A pallet truck's fork wheel turns on a fixed axle between two steel cheeks. One of these parts fills the gap on each side and keeps the wheel central.

1. Axle: 19.96 mm across.
2. Cheeks: inner faces 88 mm apart.
3. Wheel: 80 mm wide. A 6204 bearing (20 × 47 × 14) lies flush with each face, and its inner ring stands still on the axle. The outer ring and the hub turn.
4. The inner ring's end face is about 28 mm across.
5. Side thrust when the truck turns: 1,400 N.
6. The wheel must not be clamped between the cheeks.
7. Dirt and some damp from the floor.
8. Four per truck, 800 a year.

The gap on each side is (88 − 80) / 2 = 4 mm. A plain ring 3.7 long fills it and leaves 0.6 mm of total end play, so the cheeks never squeeze the bearings.

It may touch only the ring that stands still. An outside diameter of 26 stays within the inner ring's 28 mm face and well clear of the turning parts. The 20.5 bore slips over the axle by hand. Thrust spreads over about 200 mm², only 7 MPa, so strength does not choose the material.

Free-cutting steel bar does: the ring is turned and parted off quickly. Tumbling takes off the burrs, and zinc plating protects it close to the floor.

The model, in OpenSCAD:

```openscad
// Axle collar.

$fn = 96;

CHEEK_Y = 44;
FORK_WHEEL_W = 80;
AXLE_D = 20;

bore = AXLE_D + 0.5;
outside = 26;
length = CHEEK_Y - FORK_WHEEL_W / 2 - 0.3;

linear_extrude(height = length)
    difference() {
        circle(d = outside);
        circle(d = bore);
    }
```
